Live leads run through a fan's motor carrier and up one hollow arm. Both are open at the rear, and we need them closed so that only a tool gives access.

Datum: fan axis at the carrier's rear edge, z rearward, y up. The carrier is a drum of 60 mm radius. The arm runs up from it, 18.5 mm wide at the drum and 14.5 mm from y 95 to the duct at y 162. The duct parts at z 0, and its rear half goes on after the fan motor. A notch in that half's front edge, 14.9 mm wide and 1.6 mm deep, runs right through the 2 mm wall.

Four 8 mm bosses at x, y = ±34 mm end at z 9. The fan motor, 70 mm across, is screwed on them by its lugs, and its leads leave its front face within 30 mm of the axis. Inside the drum, another motor reaches z 6 and a capacitor z 7. Blades pass at z 20. Build 100,000 a year.

Because the leads are live, the cover is flame-retardant PP. One moulding closes both places: a dish over the drum and a strip over the arm.

It needs no screws of its own. The dish is 9 mm deep, so its floor lies level with the ends of the bosses, and the fan motor's lugs hold it down. Four holes of 8.4 mm fit over the bosses and locate it. The strip runs through the duct's notch to y 166, and the notch holds its tip down once the duct's rear half is on. So the cover comes off only after the motor is unscrewed.

A 60 mm hole in the dish passes the leads, and the motor's body covers it. Walls are 1.6 mm, which leaves 0.4 mm to the capacitor inside. A rib 4 mm high stiffens the long strip and stays well clear of the blades.

The part in FreeCAD (millimetres):

```python
"""Wire cover. A dish that closes the carrier, held under the fan motor's lugs, and a strip that closes the top arm

Here z points to the front, against the brief's, and the carrier's rear edge lies at z = -32.
"""

from math import radians, tan
import FreeCAD as App
import Part
from FreeCAD import Vector

RIB = 1.4
DRAFT = 1
RIB_DRAFT = 0.6
PLAY = 0.2
SLOPE = tan(radians(DRAFT))
LARGE = dict(d=3.9, length=13, head=7.4, height=3.2, pilot=3.1, clear=4.4, boss=8)
DUCT_R = 163
SEAM = -32
CARRIER_R = 60
CHANNEL_W, CHANNEL_ROOT, CHANNEL_FLARE = 14.5, 18.5, 95
COVER_T, COVER_HOLE, COVER_RIB = 1.6, 60, 4
MOTOR_FACE = -41
MOTOR_PITCH = 68
MOTOR_SCREWS = [(x * MOTOR_PITCH / 2, y * MOTOR_PITCH / 2) for x in (-1, 1) for y in (-1, 1)]


def post(d, root, tip):
    """A drafted boss or well down along z, d across at its tip."""
    length = root - tip
    return Part.makeCone(
        d / 2 + length * SLOPE, d / 2, length, Vector(0, 0, root), Vector(0, 0, -1)
    )


def channel(end):
    """The plan of the top arm, which widens toward the carrier."""
    start, wide, narrow = CARRIER_R - 4, CHANNEL_ROOT / 2, CHANNEL_W / 2
    return [
        (wide, start), (narrow, CHANNEL_FLARE), (narrow, end),
        (-narrow, end), (-narrow, CHANNEL_FLARE), (-wide, start),
    ]


plate = MOTOR_FACE + COVER_T
points = [Vector(x, y, SEAM) for x, y in channel(DUCT_R + 3)]
strip = Part.Face(Part.makePolygon(points + points[:1])).extrude(Vector(0, 0, -COVER_T))

# The wedge narrows along its y, which is then turned down
half_w, half_l = RIB / 2, (DUCT_R - CARRIER_R - 2) / 2
inset = COVER_RIB * tan(radians(RIB_DRAFT))
rib = Part.makeWedge(
    -half_w, 0, -half_l, -half_l + inset, -half_w + inset,
    half_w, COVER_RIB, half_l, half_l - inset, half_w - inset,
)
rib.rotate(Vector(0, 0, 0), Vector(1, 0, 0), -90)
rib.translate(Vector(0, (CARRIER_R + DUCT_R - 4) / 2, SEAM - COVER_T))

cover = (
    strip.fuse(rib)
    .fuse(post(2 * CARRIER_R, SEAM, MOTOR_FACE))
    .cut(post(2 * (CARRIER_R - COVER_T), SEAM, plate))
)

# The motor's leads come through the middle, and its four bosses locate the dish
cover = cover.cut(Part.makeCylinder(COVER_HOLE / 2, COVER_T, Vector(0, 0, MOTOR_FACE)))
for x, y in MOTOR_SCREWS:
    cover = cover.cut(
        Part.makeCylinder(LARGE["boss"] / 2 + PLAY, COVER_T, Vector(x, y, MOTOR_FACE))
    )

result = cover.removeSplitter()
Part.show(result)
```
